We need the front body shell of a toy robot, 200,000 a year. Datum: floor under the neck, y rearward, z up; mm.

- Rear shell: meets it at y = 9, 71 wide, z 7 to 77. Joined at (x, z) ±24.7, 69.5; ±31.4, 50; and, at y = −4, ±20, 16.3.
- Arms: 7.8 pegs on the axis y = 9, z = 57.5, swelling to 9.8 at the flank. Each carries an O-ring, 10.2 outside and 1.5 thick, at x = ±26.9, with an 11.4 flange inboard.
- Wheel housings: x beyond ±28.2, y −14.4 to 22.4, z 2.3 to 34.6.
- Gear cases: inboard of the wheel housings, each a round of 22.3 on the axis y = 4, z = 23, from x = ±24.1 to ±28.2.
- Bib: a V from z = 43 upward, 43 wide at z = 80, entering from behind.
- Neck wings: to x = ±22.2, y −9 to 0.8, z 65.4 to 68.3; they slide in from behind.
- Chest board, over two lugs of the bib (±14.5, 53) and two of the sensor tubes (±17, 39): screwed down with them on y = −20.
- Sensor tubes: 7 across, x = 0 and ±9.5, z = 37.2.

A fist 54 ahead of the shoulder is pulled with 20 N. Drops of 0.85 m.

Nearly everything enters from behind, so the shell is an ABS moulding drawn along y, with 1.8 mm walls. The parting runs through the shoulder axis: each arm bearing is a half eye here and a half eye in the rear shell, and closing them traps the peg.

The inner eye is a rib 1.5 mm thick with a bore of 9.6. It squeezes the 10.2 mm O-ring by 0.3 a side and is too small for the 11.4 flange. Webs above and below tie the rib to the wall, because the pull on the fist levers the peg against it.

Ten bosses of about 4.6 mm take thread-forming screws in 1.84 pilots. Ribs tie the six at the rear joint to the wall. The wings slide into a slotted rail on each side.

The V widens toward the back, so the bib goes in from inside. With 1° of taper and a gap of 0.1 it would come 5.7 mm forward before it wedged, so it is the bib's two screwed lugs, behind their bosses, that keep it from being pulled out. The panel lines on the flanks lie across the draw, so two slides form them.

The model, in CadQuery:

```python
"""Torso front."""

import math
import cadquery as cq

WALL = 1.8
DRAFT = 0.6  # degrees, on ribs, bosses and bores
SEAM = 0.1  # gap round an inlay
PAST = 1  # how far a body is drawn past its parting before it is trimmed
GROOVE_W, GROOVE_DEPTH = 0.5, 0.3  # panel lines
SCREW_D = 2.3
PILOT_D = 1.84
BOSS_D = 4.6
NEST = 0.8  # a boss enters the facing well this far, and locates the shells
DECK_Z = 68.4
WING_X, WING_Y, WING_T, RAIL_X, RAIL_END = 22.2, (-9, 0.8), 2.8, (19.6, 24), -2.9  # a wing on each side of the neck slides into a rail of the torso front
RING_CORD, RING_STRETCH, RING_SQUEEZE = 1.5, 0.2, 0.3  # the O-rings that brake the shoulders (dry, about 55 mN m) and the neck (greased, about 45 mN m)
SHOULDER_RING = 7
TORSO_SEAM = 9
CHEST = (TORSO_SEAM, -1, 39.3, 35.5, 49.8, 27.6, 42.8, (3.9, 1.7, 4.7, 2), (3.1, 5.2))
BIB_DRAFT = 1
BIB = [(0, 42.8), (3.8, 43), (6.6, 44.2), (7.8, 47), (8.4, 51.5), (9.1, 56), (10.5, 59.7), (12.9, 63.1), (16.8, 67.4), (20.1, 71.5), (21.3, 75), (21.4, 80), (20.5, 85), (12, 89), (0, 90)]
CHEST_LINES = [
    [(0, 31.5), (8, 31.8), (14.2, 32.5), (17.5, 34.2), (19, 38), (19.4, 45), (20.1, 52), (21.6, 57.8), (23.6, 62.5), (26.7, 66.6), (29.2, 69.8), (31.5, 72.6)],
    [(0, 25.9), (10, 26.2), (16.3, 26.8), (20.5, 28.5), (22.8, 32.3), (23.6, 39.7), (24, 48.8), (24.8, 55.3), (26.4, 60.4), (28.7, 64.5), (31, 67.7), (33.5, 70.6)]]
FLANK_LINE = [(-14, 40), (-14, 50), (-11.7, 58.4), (-6.5, 62.8), (1.6, 65.6), (TORSO_SEAM, 66.5), (17, 66), (22, 63)]  # y and z, round the shoulder
TORSO_SCREWS = [(24.7, 69.5, TORSO_SEAM), (31.4, 50, TORSO_SEAM), (20, 16.3, -4)]  # x, z, and the y at which boss and well meet
SHOULDER_Z, SHOULDER_BOSS_D, SHOULDER_FACE = 57.5, 12.4, 36.6
PEG_D = 8
SHOULDER_RIB_X = 26.1
SHOULDER_RIB_H = 12.6
PEG_ROOT_D, PEG_TAPER, PEG_FILLET = 10, (30.5, 34), 0.5  # the peg swells toward its root, where a pull on the fist bends it most
SENSOR_Z = 37.2
SENSOR_PITCH = 9.5
SENSOR_D = 7
CHEST_BOARD_Y, LUG_T = -18.5, 1.5
BIB_SCREW = (14.5, 53)
SENSOR_SCREW = (17, 39)
GATE_LAND_Z, GATE_LAND_W, GATE_LAND_L = 6.9, 21, 5.8  # a flat in the seam of the underside takes the gates
AXLE_Y = 4
WHEEL_D = 26
BLOCK_IN = 28.2
BLOCK = [(0, -10.7), (16, -10.7, 1), (18.4, -6.5, 3), (18.4, 4, 2), (15.8, 6.5, 2), (15.8, 14.6, 3), (6.5, 21.6, 3), (0, 21.6)]
MODULE = 0.5
STAGES = [(8, 32), (9, 36), (10, 30)]  # teeth of pinion and wheel, from the motor on: 48 to 1
PAN_FLOORS = (20.7, 25.3)
PAN_RADII = (3.4, 8.9, 9.9)
CASE_WALL = 1.2


def spot(axis, u, v, w):
    return cq.Vector(*{"X": (w, u, v), "Y": (u, w, v)}[axis])


def slope(degrees):
    return math.tan(math.radians(degrees))


def paired(points):
    """Each point and its mirror image."""
    return [(side * p[0], *p[1:]) for p in points for side in (1, -1)]


def whole(half, smooth=False):
    """A closed outline from its right half."""
    return [*(half if smooth else half[1:-1]), *[(-p[0], *p[1:]) for p in half[-2:0:-1]]]


def oblong(u0, u1, v0, v1, radius=0):
    return [(u0, v0, radius), (u1, v0, radius), (u1, v1, radius), (u0, v1, radius)]


def shifted(points, by, closed=True):
    """The line that runs beside the points, that far to their right."""
    flat = [cq.Vector(p[0], p[1]) for p in points]
    ways = [(b - a).normalized() for a, b in zip(flat, flat[1:] + flat[:1])]
    if not closed:
        ways[-1] = ways[-2]
    out = []
    for k, (p, after) in enumerate(zip(points, ways)):
        before = ways[k - 1] if closed or k else after
        step = (before + after).cross(cq.Vector(0, 0, 1)) * (by / (1 + before.dot(after)))
        radius = p[2] if len(p) > 2 else 0
        out.append((p[0] + step.x, p[1] + step.y, radius and max(radius + math.copysign(1, before.cross(after).z) * by, 0.15)))
    return out


def grown(points, by):
    area = sum(a[0] * b[1] - b[0] * a[1] for a, b in zip(points, points[1:] + points[:1]))
    return shifted(points, by if area > 0 else -by)


def strip(points, width):
    """The outline of a band along the points."""
    return shifted(points, width / 2, False) + shifted(points, -width / 2, False)[::-1]


def across(axis, w):
    """The workplane that crosses the axis at w."""
    return cq.Workplane({"X": "YZ", "Y": "XZ"}[axis], origin=spot(axis, 0, 0, w))


def reach_along(axis, start, end):
    """The extrusion from start to end; the normal of XZ is -y."""
    return start - end if axis == "Y" else end - start


def contour(sketch, points, smooth=False):
    """A closed wire: a spline through the points, or lines with rounded corners."""
    at = [cq.Vector(p[0], p[1]) for p in points]
    if smooth:
        return sketch.spline(at, periodic=True, makeWire=True)
    for k, (p, here) in enumerate(zip(points, at)):
        back, on = (at[k - 1] - here).normalized(), (at[(k + 1) % len(at)] - here).normalized()
        radius, half = p[2] if len(p) > 2 else 0, math.acos(max(back.dot(on), -1)) / 2
        start = here + back * (radius / math.tan(half))
        sketch = sketch.lineTo(start.x, start.y) if k else sketch.moveTo(start.x, start.y)
        if radius:
            middle = here + (back + on).normalized() * (radius / math.sin(half) - radius)
            sketch = sketch.threePointArc(middle, here + on * (radius / math.tan(half)))
    return sketch.close()


def prism(axis, points, start, end, draft=0, grow=0, smooth=False):
    """The outline, grown, drawn from start to end along the axis; it narrows on the way by the draft."""
    first = contour(across(axis, start), grown(points, grow), smooth)
    if not draft:
        return first.extrude(reach_along(axis, start, end))
    last = contour(across(axis, end), grown(points, grow - abs(end - start) * slope(draft)), smooth)
    return cq.Workplane(obj=cq.Solid.makeLoft([first.val(), last.val()], True))


def band(axis, points, width, start, end):
    """A smooth band along the points, drawn from start to end: the cutter of a panel line."""
    right, left = [[(u, v) for u, v, _ in shifted(points, by, False)] for by in (width / 2, -width / 2)]
    return (
        across(axis, start)
        .spline(right)
        .lineTo(*left[-1])
        .spline(left[::-1])
        .close()
        .extrude(reach_along(axis, start, end))
    )


def peg(axis, at, d, start, end, draft=0):
    """A round of diameter d at start, which narrows toward end by the draft."""
    plane = cq.Plane(origin=spot(axis, at[0], at[1], start), xDir=spot(axis, 0.6, 0.8, 0), normal=spot(axis, 0, 0, end - start))
    length = abs(end - start)
    if draft:
        body = cq.Solid.makeCone(d / 2, d / 2 - length * slope(draft), length)
    else:
        body = cq.Solid.makeCylinder(d / 2, length)
    return cq.Workplane(obj=body.moved(cq.Location(plane)))


def lathe(axis, at, profile):
    """A round body from corners (radius, place along the axis, corner radius)."""
    outward, along = spot(axis, 0.6, 0.8, 0), spot(axis, 0, 0, 1)
    plane = cq.Plane(origin=spot(axis, at[0], at[1], 0), xDir=outward, normal=outward.cross(along))
    return contour(cq.Workplane(plane), profile).revolve(360, (0, 0, 0), (0, 1, 0))


def pilot(at, mouth, end):
    """The hole for a thread-forming screw, with its lead-in."""
    way = math.copysign(1, end - mouth)
    return lathe("Y", at, [(0, mouth - way), (SCREW_D / 2 + 0.05, mouth - way), (SCREW_D / 2 + 0.05, mouth), (PILOT_D / 2, mouth + way * 0.4), (PILOT_D / 2 - abs(end - mouth) * slope(DRAFT), end), (0, end)])


def ring_seat(bore):
    """The diameter of the eye that squeezes an O-ring."""
    return bore + RING_STRETCH + 2 * (RING_CORD - RING_SQUEEZE)


def bulge(turn, fullness):
    """A point of the unit superellipse: fullness 2 is round, 5 nearly square."""
    c, s = math.cos(turn), math.sin(turn)
    r = (abs(c) ** fullness + abs(s) ** fullness) ** (-1 / fullness)
    return c * r, s * r


def dome(sizes, inset=0):
    """A half body that narrows from its parting to a crown, lofted through superellipses."""
    seam, way, depth, half, waist, up, down, (side_n, top_n, bottom_n, crown_n), fullness = sizes
    units = [bulge((k + 0.5) * math.pi / 16 - math.pi / 2, fullness[0 if 8 <= k < 24 else 1]) for k in range(32)]
    rings = []
    for s in (-0.1, 0, *[(1 - f ** crown_n) ** (1 / 3) for f in (0.9993, 0.994, 0.978, 0.945, 0.89, 0.81, 0.71, 0.6, 0.48, 0.36, 0.24, 0.12)]):

        def size(full, n):
            return (full - inset - slope(1.2) * depth * s) * (1 - max(s, 0) ** n) ** (1 / crown_n)

        points = [(size(half, side_n) * u, waist + v * (size(up, top_n) if v > 0 else size(down, bottom_n))) for u, v in units]
        ring = across("Y", seam + way * (depth - inset) * s).spline(points, periodic=True, parameters=list(range(len(points) + 1)), makeWire=True)
        rings.append(ring.val())
    return cq.Workplane(obj=cq.Solid.makeLoft(rings))


def rib(u, v, tip, root, draft=DRAFT):
    """A wall that thickens from its tip to its root."""
    return prism("Y", oblong(*u, *v), tip, root, -draft)


def stay(at, toward, tip, root, reach=9, width=1.1):
    """The rib that ties a boss to the wall beside it."""
    end = (at[0] + toward[0] * reach, at[1] + toward[1] * reach)
    return prism("Y", strip([at[:2], end], width), tip, root, -DRAFT)


def neck_wings(grow=0):
    """Thinnest at their leading edge, which enters the rails."""
    return prism("Y", oblong(-WING_X, WING_X, DECK_Z - 0.15 - WING_T, DECK_Z - 0.15, 0.5), WING_Y[1], WING_Y[0] - 2 * grow, DRAFT, grow)


def bib_outline(start, end, grow=0):
    """The V of the bib; it widens toward the back, so that the bib goes in from behind."""
    return prism("Y", whole(BIB, True), start, end, -BIB_DRAFT, grow + (start + 20) * slope(BIB_DRAFT), True)


def sensor_places():
    return [(k * SENSOR_PITCH, SENSOR_Z) for k in (-1, 0, 1)]


def drive_window(side, grow=SEAM):
    """The notch for a wheel housing; it opens toward the parting, for draft."""
    floor = prism("Y", oblong(-BLOCK_IN, BLOCK_IN, -10, 50), TORSO_SEAM - 25, TORSO_SEAM + 25, DRAFT, -grow)
    outline = [(y + AXLE_Y, z + WHEEL_D / 2 + (0.2 if (y, z) == BLOCK[-2][:2] else 0), *r) for y, z, *r in whole(BLOCK)]
    return prism("X", outline, side * (BLOCK_IN - 2), side * 45, 0, grow).cut(floor)


def shoulder_bore(side, grow=0):
    """The seat of an arm's peg, with a lead-in that clears its fillet."""
    neck, root, mouth = PEG_D / 2 + grow, PEG_ROOT_D / 2 + grow, SHOULDER_FACE - PEG_FILLET + 0.1
    return lathe("X", (TORSO_SEAM, SHOULDER_Z), [(r, side * x) for r, x in ((0, SHOULDER_RIB_X - 1), (neck, SHOULDER_RIB_X - 1), (neck, PEG_TAPER[0] - 0.3), (root, PEG_TAPER[1] - 0.3), (root, mouth), (root + 1, mouth + 1), (0, mouth + 1))])


def torso_shell(sizes, posts, lines):
    """Wall, shoulder bearings, windows for the wheel housings, and panel lines."""
    shoulder = (TORSO_SEAM, SHOULDER_Z)
    bearings = [rib((side * SHOULDER_RIB_X, side * (SHOULDER_RIB_X + RING_CORD)), (SHOULDER_Z - SHOULDER_RIB_H / 2, SHOULDER_Z + SHOULDER_RIB_H / 2), TORSO_SEAM + PAST, TORSO_SEAM - 42) for side in (1, -1)]
    flank = [band("X", FLANK_LINE, GROOVE_W, side * 31.8, side * 40) for side in (1, -1)]

    room = dome(sizes, WALL)
    for feature in (*bearings, *posts):
        room = room.cut(feature)

    shell = dome(sizes)
    groove_floor = dome(sizes, GROOVE_DEPTH)
    for line in (*lines, *flank):
        shell = shell.cut(line.cut(groove_floor))
    for side in (1, -1):
        shell = shell.union(lathe("X", shoulder, [(0, side * 32.6), (SHOULDER_BOSS_D / 2 + 0.8, side * 32.6), (SHOULDER_BOSS_D / 2, side * (SHOULDER_FACE - 0.05), 0.4), (0, side * (SHOULDER_FACE + 0.15))]))
    shell = shell.cut(room)

    gate_land = (
        cq.Workplane("XY")
        .box(GATE_LAND_W, PAST + GATE_LAND_L / 2, 0.7, centered=(True, False, False))
        .translate((0, TORSO_SEAM - GATE_LAND_L / 2, GATE_LAND_Z))
    )
    beyond = across("Y", TORSO_SEAM).rect(300, 300).extrude(-150)
    shell = shell.union(gate_land).cut(beyond)

    for side in (1, -1):
        shell = shell.cut(drive_window(side)).cut(shoulder_bore(side))
    return shell.cut(peg("X", shoulder, ring_seat(SHOULDER_RING), -BLOCK_IN, BLOCK_IN))


def shoulder_webs(*levels):
    """Tie the shoulder bearings to the wall, above (1) or below (-1) the peg."""
    return [rib((side * (SHOULDER_RIB_X + 0.5), side * 37), (z - 0.55, z + 0.55), TORSO_SEAM - PAST, TORSO_SEAM - 40)
            for side in (1, -1) for level in levels for z in [SHOULDER_Z + level * (SHOULDER_RIB_H / 2 - 0.6)]]


def toward_wall(x, z):
    return (math.copysign(0.6, x), 0.8) if z > SHOULDER_Z else (math.copysign(1, x), 0) if z > SENSOR_Z else (0, -1)


def chest_screws():
    return paired([BIB_SCREW, SENSOR_SCREW])


def make_torso_front():
    screws, lug_face = paired(TORSO_SCREWS), CHEST_BOARD_Y - LUG_T
    pan_z, pan_r = WHEEL_D / 2 + MODULE * sum(STAGES[2]) / 2, PAN_RADII[2] + CASE_WALL + 0.25  # the wall is relieved under the gear case
    bosses = [peg("Y", (x, z), BOSS_D - 0.1, y + NEST, -33, -DRAFT) for x, z, y in screws]
    stays = [stay((x, z), toward_wall(x, z), y - 1, -33, 11, 3.8 if abs(x) > BLOCK_IN else 1.1) for x, z, y in screws]
    board_bosses = [peg("Y", at, BOSS_D, lug_face, -33, -DRAFT) for at in chest_screws()]
    rails = [rib([side * x for x in RAIL_X], (DECK_Z - WING_T - WALL, DECK_Z + WALL - 0.1), RAIL_END, -33).cut(neck_wings(SEAM)) for side in (1, -1)]
    lines = [band("Y", [(-x, z) for x, z in line[:0:-1]] + line, GROOVE_W, -33, TORSO_SEAM + 5) for line in CHEST_LINES]

    torso = torso_shell(CHEST, bosses + stays + board_bosses + rails + shoulder_webs(1, -1), lines)
    for side in (1, -1):
        torso = torso.cut(prism("X", oblong(AXLE_Y - pan_r, 30, pan_z - pan_r, pan_z + pan_r, pan_r - 1), side * PAN_FLOORS[1], side * (BLOCK_IN + 0.5)))
    for x, z, y in screws:
        if y == TORSO_SEAM:
            torso = torso.union(peg("Y", (x, z), BOSS_D - 0.2, y - 0.5, y + NEST))
    for x, z, y in screws:
        torso = torso.cut(pilot((x, z), y + NEST, y - (9 if z > SHOULDER_Z else 12)))
    for at in chest_screws():
        torso = torso.cut(pilot(at, lug_face, lug_face - 5.8))
    torso = torso.cut(bib_outline(-33, TORSO_SEAM + 1, SEAM))
    for at in sensor_places():
        torso = torso.cut(peg("Y", at, SENSOR_D + 0.25, -32, -24, -DRAFT))
    return torso


result = make_torso_front()
```
